A robot's forearm rolls in this housing, which is fixed to the front of the elbow casting by its flat rim, 208 × 160 mm with a rounded belly below, and located by two 6 mm dowels. Distances run forward from that joint along the roll axis: a gear of 146.5 mm diameter turns between 2 and 20 mm, two ball bearings (100 × 125 × 13 mm) start at 28 and 133 mm, a 110 × 130 × 12 mm oil seal ends at 160 mm, and a countershaft bearing (12 × 28 × 8 mm) starts at 24 mm, 64 mm to the left of the axis and 48 mm above it. The front bearing takes 2.1 kN and the rear one 1.8 kN the other way, three times that in a hard stop; a cable bracket hangs 92 mm below the axis with its face at 84 mm and its two screws 84 mm apart, the inside holds gear oil and is filled through an M10 × 1 plug from the front, a notch on top of the front rim shows the forearm's zero, the outside is washed, and 1,500 a year are needed.

The forearm hangs on this piece, so both bearing seats need a stiff common barrel. It is sand-cast in A356, drawn along the roll axis round one core. The barrel is 160 mm across, with a wall of about 11.5 mm between the seats.

Each bearing goes in from its own end against a shoulder. The bores are 0.04 mm under the rings, so the rings are pressed in.

A wide flange follows the elbow's rim and closes the gear room. Five M8 screws clamp 14 mm of it from wells in the front. The countershaft's seat is bored from the joint side, like the rear bearing's, so that the gear centres come from one set-up. It is 0.4 mm deeper than its bearing, as end float.

A block cast under the barrel gives the cable bracket a milled face and two M6 threads, clear of the oil.

The model, in FreeCAD:

```python
"""Nose.

x runs forward along the roll axis, y to the left and z up. The joint with the elbow is at x = 142.
"""

import math
import FreeCAD as App
import Part
from FreeCAD import Vector

CENTRE = (0, 0)
DRAFT = 1.5
STOCK = 3  # on machined faces of castings
LEAD_IN = 0.5  # chamfer of seats and turned edges
PRESS = 0.04  # off a bore that a bearing is pressed into
END_FLOAT = 0.4  # of a shaft with spur gears, between its two bearing seats
PLUG_D = 10
DOWEL_D, DOWEL_L = 6, 12
DOWEL_PLAY = 0.04
MARK_W = 4  # an axis stands at zero when its two notches are in line
B_61820 = (100, 125, 13)
B_6001 = (12, 28, 8)
NOSE_SEAL = (110, 130, 12)
HOUSE_FRONT = 142
HOUSE_RIGHT = -90
HOUSE_LEFT = 118
HOUSE_FLOOR = -58
HOUSE_TOP = 102
HOUSE_CHAMFER, HOUSE_WALL, BELLY_R = 25, 8, 87
MOTOR_3_Y = 15
SHAFT_ROOM_D = 23
COUNTER_AT = (64, 48)
NOSE_SCREWS = [(-69, 78), (97, 82), (-79, -46), (102, -40), (14, 92)]
NOSE_DOWELS = [(-81, 32), (109, 8)]
NOSE_FLANGE, NOSE_ROOM, NOSE_END, NOSE_R, NOSE_SEAT = 176, 166, 302, 80, 156
REAR_BEARING_X, FRONT_BEARING_X = 170, 275
HANGER_X = 226
HANGER_Z = -92
HANGER_SPAN = 84
WAYS = {"+X": ((1, 0, 0), (0, 1, 0)), "-X": ((-1, 0, 0), (0, 1, 0)), "-Z": ((0, 0, -1), (1, 0, 0))}  # normal, own x


def point(way, level, spot=CENTRE):
    """The point at level on the way's axis; spot gives the two other coordinates."""
    return Vector(level, *spot) if way[1] == "X" else Vector(*spot, level)


def on(way, level, spot=CENTRE, turn=0):
    """A place whose z points that way."""
    normal, own_x = [Vector(*v) for v in WAYS[way]]
    rotation = App.Rotation(own_x, normal.cross(own_x), normal, "ZXY")
    return App.Placement(point(way, level, spot), rotation * App.Rotation(Vector(0, 0, 1), turn))


def put(shape, place):
    return shape.transformed(place.toMatrix())


def outline(corners):
    """A face through corners (x, y) or (x, y, radius)."""
    points = [Vector(c[0], c[1], 0) for c in corners]
    stops = []
    for i, c in enumerate(corners):
        corner = points[i]
        if len(c) < 3:
            stops.append((corner,))
            continue
        radius = c[2]
        back = (points[i - 1] - corner).normalize()
        ahead = (points[(i + 1) % len(points)] - corner).normalize()
        half = back.getAngle(ahead) / 2
        reach = radius / math.tan(half)
        middle = (back + ahead).normalize() * (radius / math.sin(half) - radius)
        stops.append((corner + back * reach, corner + middle, corner + ahead * reach))
    edges = []
    for here, following in zip(stops, stops[1:] + stops[:1]):
        if len(here) == 3:
            edges.append(Part.Arc(*here).toShape())
        edges.append(Part.LineSegment(here[-1], following[0]).toShape())
    return Part.Face(Part.Wire(edges))


def oblong(x0, x1, y0, y1, radius):
    return outline([(x, y, radius) for x, y in ((x0, y0), (x1, y0), (x1, y1), (x0, y1))])


def ellipse(x_radius, y_radius, centre):
    return Part.Face(Part.Wire([Part.Ellipse(Vector(*centre, 0), x_radius, y_radius).toShape()]))


def slot(length, width):
    """A slot from the origin along x; length is between the centres of its ends."""
    r = width / 2
    return Part.Face(Part.Wire([
        Part.LineSegment(Vector(0, -r, 0), Vector(length, -r, 0)).toShape(),
        Part.Arc(Vector(length, -r, 0), Vector(length + r, 0, 0), Vector(length, r, 0)).toShape(),
        Part.LineSegment(Vector(length, r, 0), Vector(0, r, 0)).toShape(),
        Part.Arc(Vector(0, r, 0), Vector(-r, 0, 0), Vector(0, -r, 0)).toShape(),
    ]))


def revolved(profile):
    """A solid about z from corners (radius, z) or (radius, z, fillet)."""
    upright = App.Placement(Vector(0, 0, 0), App.Rotation(Vector(1, 0, 0), 90))
    return put(outline(profile), upright).revolve(Vector(0, 0, 0), Vector(0, 0, 1), 360)


def lofted(faces):
    return Part.makeLoft([face.OuterWire for face in faces], True, True)


def drafted(x0, x1, y0, y1, radius, amount, draft=DRAFT):
    """An oblong block that narrows from z = 0 to z = amount."""
    inset = abs(amount) * math.tan(math.radians(draft))
    end = oblong(x0 + inset, x1 - inset, y0 + inset, y1 - inset, radius - inset)
    return lofted([oblong(x0, x1, y0, y1, radius), end.translated(Vector(0, 0, amount))])


def faced(way, level, spot, size):
    """A face at level. size: a diameter, or (length, width, corner radius)."""
    height = STOCK + 0.5
    if isinstance(size, tuple):
        length, width, radius = size
        room = oblong(-length / 2, length / 2, -width / 2, width / 2, radius).extrude(Vector(0, 0, height))
    else:
        room = Part.makeCylinder(size / 2, height)
    return [put(room, on(way, level, spot))]


def pocket(way, level, spot, size, depth):
    length, width, radius = size
    room = oblong(-length / 2, length / 2, -width / 2, width / 2, radius).extrude(Vector(0, 0, -depth))
    return [put(room, on(way, level, spot))]


def seat(way, level, spot, d, depth):
    """An H7 bore with a lead-in."""
    r = d / 2
    room = revolved([(0, 0), (r + LEAD_IN, 0), (r, -LEAD_IN), (r, -depth), (0, -depth)])
    return [put(room, on(way, level, spot))]


def zero_notch(way, level, spot, size, depth):
    return pocket(way, level, spot, (*size, MARK_W / 2 - 0.1), depth)


def sunk(way, level, spots, d, depth):
    """A counterbore or spot face."""
    room = Part.makeCylinder(d / 2, depth, Vector(0, 0, -depth))
    return [put(room, on(way, level, spot)) for spot in spots]


def drill_point(d):
    return d / 2 * math.tan(math.radians(20))


def drilled(way, level, spots, d, depth):
    room = revolved([(0, 0), (d / 2, 0), (d / 2, -depth), (0, -depth - drill_point(d))])
    return [put(room, on(way, level, spot)) for spot in spots]


def stepped(way, level, spots, d, depth, drill_d, drill_depth):
    """A thread or a reamed hole, with the drilled hole under it."""
    room = revolved([(0, 0), (d / 2, 0), (d / 2, -depth), (drill_d / 2, -depth), (drill_d / 2, -drill_depth),
                     (0, -drill_depth - drill_point(drill_d))])
    return [put(room, on(way, level, spot)) for spot in spots]


def reamed(way, level, spots, d=DOWEL_D, depth=DOWEL_L / 2 + 1):
    return stepped(way, level, spots, d, depth, round(d - 0.2, 1), depth + 1)


def tapped(way, level, spots, d, depth, pitch):
    return stepped(way, level, spots, d, depth, round(d - pitch + 0.01, 1), depth + 3 * pitch)


def house_outline(inset=0):
    """The elbow casting's section, with draft from its own parting."""
    right, left, floor, top, cut = HOUSE_RIGHT + inset, HOUSE_LEFT - inset, HOUSE_FLOOR + inset, HOUSE_TOP - inset, HOUSE_CHAMFER - 0.6 * inset
    return outline([(right, floor + 2, 10), (MOTOR_3_Y, floor), (left, floor + 2, 10), (left, top - 2 - cut, 8),
                    (left - cut, top - 2, 8), (MOTOR_3_Y, top), (right + cut, top - 2, 8), (right, top - 2 - cut, 8)])


def gear_room(depth):
    """Inside the joint between elbow and nose"""
    up = Vector(0, 0, depth)
    inset = HOUSE_WALL + 1
    # the belly makes room for the large gear
    belly = ellipse(BELLY_R + 14 - inset, BELLY_R + 3 - inset, (MOTOR_3_Y, 0))
    room = house_outline(inset).extrude(up).fuse(belly.extrude(up)).removeSplitter()
    for y, z in NOSE_SCREWS + NOSE_DOWELS:
        outward = math.degrees(math.atan2(z - 15, y - 14))
        place = App.Placement(Vector(y, z, 0), App.Rotation(Vector(0, 0, 1), outward))
        room = room.cut(put(slot(20, 15).extrude(up), place))
    return max(room.Solids, key=lambda s: s.Volume)


NOSE_PLUG = (-74, 54)


def nose_skin():
    rear = on("+X", HOUSE_FRONT - STOCK)
    skin = lofted([put(house_outline(), rear), put(house_outline(2), on("+X", NOSE_FLANGE))])
    rim = [e for e in skin.Edges if all(abs(v.X - NOSE_FLANGE) < 0.01 for v in e.Vertexes)]
    skin = skin.makeFillet(7, rim)
    belly = lofted([put(ellipse(BELLY_R + 14, BELLY_R + 3, (MOTOR_3_Y, 0)), rear),
                    put(ellipse(BELLY_R + 11, BELLY_R, (MOTOR_3_Y, 0)), on("+X", NOSE_FLANGE - 3))])
    barrel = revolved([(0, HOUSE_FRONT - STOCK), (NOSE_R + 6.5, HOUSE_FRONT - STOCK), (NOSE_R + 5.5, NOSE_FLANGE + 1),
                       (NOSE_R + 2, NOSE_FLANGE + 8, 14), (NOSE_R - 0.5, NOSE_END + STOCK), (0, NOSE_END + STOCK)])
    counter_boss = revolved([(0, 0), (28, 0), (22, 11, 5), (0, 11)])
    hanger_pad = drafted(-54, 54, HANGER_Z - 11, -40, 9, HANGER_X + 2 * STOCK - HOUSE_FRONT)
    for solid in (belly,
                  put(barrel, on("+X", 0, turn=-90)),
                  put(counter_boss, on("+X", NOSE_FLANGE - 4, COUNTER_AT)),
                  put(hanger_pad, rear)):
        skin = skin.fuse(solid)
    skin = skin.removeSplitter()
    wells = zip([(-74, 67), *NOSE_SCREWS[1:]], (168, 45, 215, -35, 90), (46, 18, 18, 18, 18))
    for spot, outward, wide in wells:
        well = drafted(-13, 50, -wide / 2 - 4, wide / 2 + 4, 12.5, -(NOSE_FLANGE + 12 - NOSE_SEAT), 7)
        skin = skin.cut(put(well, on("+X", NOSE_FLANGE + 14, spot, outward)))
    core = revolved([(0, NOSE_SEAT - 2), (NOSE_R + 3, NOSE_SEAT - 2), (NOSE_R + 2, NOSE_FLANGE + 15),
                     (NOSE_R, NOSE_FLANGE + 30), (0, NOSE_FLANGE + 30)])
    return skin.fuse(put(core, on("+X", 0, turn=-90))).removeSplitter()


def nose_room():
    room = put(gear_room(STOCK + 5), on("+X", HOUSE_FRONT - STOCK))
    bore = revolved([(0, HOUSE_FRONT), (75.5, HOUSE_FRONT), (75.5, NOSE_ROOM, 2), (59.5, NOSE_ROOM), (59.5, REAR_BEARING_X + 10),
                     (58, REAR_BEARING_X + 11), (58, 192), (70, 202, 6), (69, 258, 6), (58, 266), (58, FRONT_BEARING_X + 2),
                     (59.5, FRONT_BEARING_X + 3), (59.5, NOSE_END + STOCK), (0, NOSE_END + STOCK)])
    counter_room = Part.makeCylinder(19, NOSE_ROOM - HOUSE_FRONT)
    room = room.fuse(put(bore, on("+X", 0)))
    return room.fuse(put(counter_room, on("+X", HOUSE_FRONT, COUNTER_AT))).removeSplitter()


NOSE_CUTS = [
    # joint face
    faced("-X", HOUSE_FRONT, (14, 6), (250, 230, 32)),
    # front face
    faced("+X", NOSE_END, CENTRE, 2 * NOSE_R + 10),
    # rear bearing
    seat("-X", NOSE_ROOM, CENTRE, B_61820[1] - PRESS, REAR_BEARING_X + B_61820[2] - NOSE_ROOM),
    # countershaft bearing
    seat("-X", NOSE_ROOM, COUNTER_AT, B_6001[1], B_6001[2] + END_FLOAT),
    # seal seat
    seat("+X", NOSE_END, CENTRE, NOSE_SEAL[1], NOSE_SEAL[2]),
    # front bearing
    seat("+X", NOSE_END - NOSE_SEAL[2], CENTRE, B_61820[1] - PRESS, NOSE_END - NOSE_SEAL[2] - FRONT_BEARING_X),
    zero_notch("+X", NOSE_END, (0, NOSE_R + 1), (MARK_W, 8), 8),
    # hanger face
    pocket("-Z", HANGER_Z - 12, (HANGER_X + 11, 0), (22, 132, 10.2), 21),
    # room behind the countershaft bearing's inner ring
    sunk("-X", NOSE_ROOM + B_6001[2] + END_FLOAT, [COUNTER_AT], SHAFT_ROOM_D, 1),
    # screw seats
    sunk("+X", NOSE_FLANGE + 10, NOSE_SCREWS + [NOSE_PLUG], 15, NOSE_FLANGE + 10 - NOSE_SEAT),
    # dowels
    reamed("-X", HOUSE_FRONT, NOSE_DOWELS, DOWEL_D + DOWEL_PLAY),
    # screws
    drilled("-X", HOUSE_FRONT, NOSE_SCREWS, 9, NOSE_SEAT - HOUSE_FRONT + 2),
]
HANGER_THREADS = tapped("+X", HANGER_X, [(HANGER_SPAN / 2, HANGER_Z), (-HANGER_SPAN / 2, HANGER_Z)], 6, 15, 1)
NOSE_PORT = tapped("+X", NOSE_SEAT, [NOSE_PLUG], PLUG_D, 12, 1)

nose = nose_skin().cut(nose_room())
for rooms in NOSE_CUTS + [HANGER_THREADS, NOSE_PORT]:
    for room in rooms:
        nose = nose.cut(room)

result = nose.removeSplitter()
Part.show(result)
```
